Two airspeed hoses run over a drone's foam wing root and enter the body through its skin. The entry must keep rain out and cooling air in. Datum: centre of a pocket in the skin, on the surface; x forward, y outboard.

- The pocket is about 15 mm square at the surface and narrows by 4° a side. The foam is 5 mm thick, measured upright; a hollow lies behind it.
- The skin is curved, and its surface is supplied as a file. At the pocket it tilts by about 34°, down toward the front and outboard.
- Hoses: 3.5 mm outside, 6 mm apart along x. They lie at one height and run inboard, falling at 28°. The line midway between them crosses the surface at y 3, the forward hose at about y 2 and the rear one at about y 4. They must not kink.
- Nothing more than 2 mm above the skin, apart from the hoses.
- No load beyond the hoses' own pull. -5 to 40 °C.
- 300 a year.

Soft foam cannot seal round a hose, so a firm plug goes between them. Its body follows the tapered pocket with 0.1 mm of play a side, which the glue fills. It does not wedge: for that it would have to sink 1.4 mm, and the flange stops it first. So it is held down until the glue has set. It reaches 4 mm below the surface, measured upright too, so it stays within the 5 mm foam.

A flange 19 mm square lies on the skin. It is 1 mm thick measured upright, which is about 0.8 mm square to the sloping skin. It laps the pocket all round, by 1.5 mm inboard to 2.3 mm outboard. That covers the glue line against rain. Its underside copies the skin with 0.1 mm for glue, so it does not rock.

The two bores slant at 28°, along the hoses' own way, so the hoses pass straight through. They are 3.5 mm, the size of the hose: it is drawn through wet with silicone, which fills what is left. Between them 2.5 mm of wall remains.

A curved flange with slanted holes is awkward to machine and too small a job for a mould. Nylon powder printing takes the skin's surface directly.

The model, in CadQuery:

```python
"""Hose gland. Its flange lies on the wing root; both hoses are drawn through snug bores, wet with silicone.

Drawn in the aircraft's frame, x forward, y outboard, z up: the pocket's centre on the surface lies at about (-219, 106, 21.1)."""

import cadquery as cq
from math import copysign, cos, hypot, radians, sin, sqrt

SPAN = 1950
DRAFT = 2
WING_WALL = 5
FIT = 0.2
JOINT_Y, RIB = 213, 2
TRAILING_EDGE = 3
CAMBER = 1.6
WING_ROWS = [(56, -110, -542, 0, -12, 42), (80, -146, -548, 0, -12, 42), (96, -182, -551, 0, -12, 42), (118, -202, -554, 0, -12, 42), (160, -218, -560, 0, -12, 42),
             (JOINT_Y, -235, -565, 0, -12, 42), (260, -250, -567, -3, -12, 40), (330, -253, -568, -8, -13, 38), (400, -260, -569, -14, -13, 37), (460, -284, -579, -19, -14, 35),
             (560, -333, -602, -24, -15, 31), (760, -432, -648, -33, -17, 24), (860, -483, -671, -37, -18, 20), (915, -518, -683, -39, -18, 16),
             (950, -552, -691, -37, -19, 12), (968, -582, -694, -34, -20, 9), (SPAN / 2, -612, -695, -30, -20, 6)]
BLEND_ROWS = [(56, 18), (80, 16), (96, 7), (118, 1.5), (150, 0), (SPAN / 2, 0)]  # y, and how far the wing's nose swells into the fuselage
HOSE_D, HOSE_PITCH, HOSE_INLET, HOSE_FALL = 3.5, 6, (-219, 109), 28
GLAND_Y, GLAND, GLAND_Z, GLAND_FLANGE = 106, 13, 6, (19, 1)  # it closes the skin round the hoses


def row_at(rows, at):
    """The row at that station, on curves that pass through the given rows and never overshoot them."""
    k = min(max(sum(r[0] <= at for r in rows) - 1, 0), len(rows) - 2)
    step = rows[k + 1][0] - rows[k][0]
    t = (at - rows[k][0]) / step

    def rate(i, column):
        i = min(max(i, 0), len(rows) - 2)
        return (rows[i + 1][column] - rows[i][column]) / (rows[i + 1][0] - rows[i][0])

    def slope(i, column):
        before, after = rate(i - 1, column), rate(i, column)
        return 2 * before * after / (before + after) if before * after > 0 else 0

    return (at, *((1 + 2 * t) * (1 - t) ** 2 * rows[k][c] + t * (1 - t) ** 2 * step * slope(k, c)
                  + t * t * (3 - 2 * t) * rows[k + 1][c] + t * t * (t - 1) * step * slope(k + 1, c) for c in range(1, len(rows[0]))))


def even_rows(rows, start, end, count):
    """Rows at even steps along the outline, for a loft without bulges."""
    fine = [row_at(rows, start + (end - start) * k / 2000) for k in range(2001)]
    run = [0]
    for a, b in zip(fine, fine[1:]):
        run.append(run[-1] + hypot(b[0] - a[0], b[1] - a[1]))
    return [fine[0], *(fine[sum(d <= run[-1] * k / count for d in run)] for k in range(1, count)), fine[-1]]


def foil_z(row, share, side):
    """Height of the wing's upper (1), middle (0) or lower (-1) line at that share of the chord."""
    y, _, _, nose_z, tail_z, thick = row
    half = 5 * (thick - 1) * (0.2969 * sqrt(share) - 0.126 * share - 0.3516 * share**2 + 0.2843 * share**3 - 0.1036 * share**4)  # NACA four-digit thickness
    half += TRAILING_EDGE / 2 * share + row_at(BLEND_ROWS, y)[1] * 4.8 * sqrt(share) * (1 - share) ** 4
    return nose_z + (tail_z - nose_z) * share + CAMBER * thick * share * (1 - share) ** 2 + side * half


def wing_point(x, y, side=1):
    row = row_at(WING_ROWS, abs(y))
    return cq.Vector(x, y, foil_z(row, (row[1] - x) / (row[1] - row[2]), side))


def foil_points(row, count=12):
    """From the trailing edge over the top, round the nose and back."""
    shares = [((k / count) ** 2, copysign(1, -k)) for k in range(-count, count + 1)]
    return [cq.Vector(row[1] + (row[2] - row[1]) * s, row[0], foil_z(row, s, side)) for s, side in shares]


def wing_loft(start, end, count):
    sections = []
    for row in even_rows(WING_ROWS, start, end, count):
        points = foil_points(row)
        sections.append(cq.Wire.assembleEdges([cq.Edge.makeSpline(points, parameters=list(range(len(points)))), cq.Edge.makeLine(points[-1], points[0])]))
    return cq.Workplane(obj=cq.Solid.makeLoft(sections))


def pocket(x, y, size, start, end, corner=4, draft=DRAFT):
    """A square prism from height start to end that narrows by its draft."""
    plan = cq.Sketch().rect(size, size).vertices().fillet(corner)
    return cq.Workplane("XY", origin=(x, y, start)).placeSketch(plan).extrude(end - start, taper=draft)


def bore(start, end, d):
    return cq.Solid.makeCylinder(d / 2, (end - start).Length, start, end - start)


def gland_seat(play=0):
    return pocket(HOSE_INLET[0], GLAND_Y, GLAND - play, GLAND_Z, 45, corner=3, draft=-2 * DRAFT)


def hose_axis(k, along):
    """A point on the way of one hose through its gland, so far in from the skin."""
    return wing_point(*HOSE_INLET) + cq.Vector(HOSE_PITCH * (0.5 - k), -along * cos(radians(HOSE_FALL)), -along * sin(radians(HOSE_FALL)))


stub_skin = wing_loft(WING_ROWS[0][0], JOINT_Y - RIB, 12)
flange, thick = GLAND_FLANGE
gland = (
    pocket(HOSE_INLET[0], GLAND_Y, flange, GLAND_Z, 45, draft=0)
    .cut(stub_skin.translate((0, 0, FIT / 2)))
    .union(gland_seat(FIT))
    .intersect(stub_skin.translate((0, 0, thick + FIT / 2)))
    .cut(stub_skin.translate((0, 0, 1 - WING_WALL)))
)
for k in range(2):
    gland = gland.cut(cq.Workplane(obj=bore(hose_axis(k, -10), hose_axis(k, 12), HOSE_D)))

result = gland
```
